- Carries the left end of the handle bar on a freezer's lid.
- Datum: the lid's upright front face, its lower edge, and the vertical line of the bracket's two screws.
- The screws are M5, 19 and 38 mm above the edge, in a tapped plate behind the skin. The front face is 50 mm high and flat up to 45 mm.
- The bar is an aluminium tube, 20 mm outside and 16 mm inside. Its axis is level with the lid's lower edge and 48 mm in front of the face. It starts 5 mm to the right of the screw line and runs to the right.
- The bar is pulled upward with up to 250 N at its middle, so 125 N comes here.
- Hands in insulating gloves pass round it. It is wiped with detergent and 70% ethanol.
- 400 a year.

The bar lies in front of the lid and below the screws, so the bracket has to reach out, down and sideways. Investment casting gives foot, arm, boss and spigot in one piece, and only the screw holes are drilled. A356 casts well and keeps the lid light. Black powder coating covers all but the spigot, which is masked to keep its gap and give the adhesive bare metal.

- **Foot:** 45 x 38 x 5 mm. The pull tips it about the top of the lid's flat face with 125 x 48 = 6000 N mm. The lower screw, 26 mm below, sees at most 6000 / 26 = 231 N of tension.
- **Arm:** 16 mm wide, at the foot's outer end, which leaves the screws open to a driver. Its edges are rounded by 4 mm for passing hands.
- **Boss:** 20 mm, flush with the bar. 
- **Spigot:** 15.6 mm in diameter and 15 mm long. In the 16 mm bore it leaves 0.2 mm all round for adhesive.

The model, in CadQuery:

```python
"""Left bracket. x runs right from its outer face, which lies 31 mm left of the screw line; y runs back from the lid's front face, z up from the lid's lower edge."""

import cadquery as cq

BAR_D = 20
BAR_WALL = 2
BAR_OUT = 48
ARM_W, BOSS_W, SPIGOT_L, FOOT_W, FOOT_T, FOOT_Z = 16, 36, 15, 45, 5, (9, 47)
HANDLE_HOLE_IN, HANDLE_HOLE_Z = 31, (19, 38)
CLEAR = {3: 3.4, 4: 4.5, 5: 5.5, 6: 6.6, 8: 9, 10: 11}

r, (low, high) = BAR_D / 2, FOOT_Z

arm = (
    cq.Workplane("YZ")
    .polyline([(0, high), (-17, high), (-BAR_OUT - r, 5), (-BAR_OUT - r, -r), (8 - BAR_OUT, -r), (-14, low), (0, low)])
    .close()
    .extrude(ARM_W)
    .edges("|X").edges("not >Y").fillet(r)
    .faces("<X or >X").edges("not >Y").fillet(4)
)

foot = (
    cq.Workplane("XZ")
    .center(FOOT_W / 2, (low + high) / 2)
    .rect(FOOT_W, high - low)
    .extrude(FOOT_T)
    .edges("|Y").fillet(4)
)

boss = cq.Workplane("YZ", origin=(ARM_W / 2, -BAR_OUT, 0)).circle(BAR_D / 2).extrude(BOSS_W - ARM_W / 2)

spigot = (
    cq.Workplane("YZ", origin=(BOSS_W, -BAR_OUT, 0))
    .circle((BAR_D - 2 * BAR_WALL - 0.4) / 2)
    .extrude(SPIGOT_L)
)

handle_holes = (
    cq.Workplane("XZ")
    .pushPoints([(HANDLE_HOLE_IN, z) for z in HANDLE_HOLE_Z])
    .circle(CLEAR[5] / 2)
    .extrude(FOOT_T)
)

result = arm.union(foot).union(boss).union(spigot).cut(handle_holes)
```
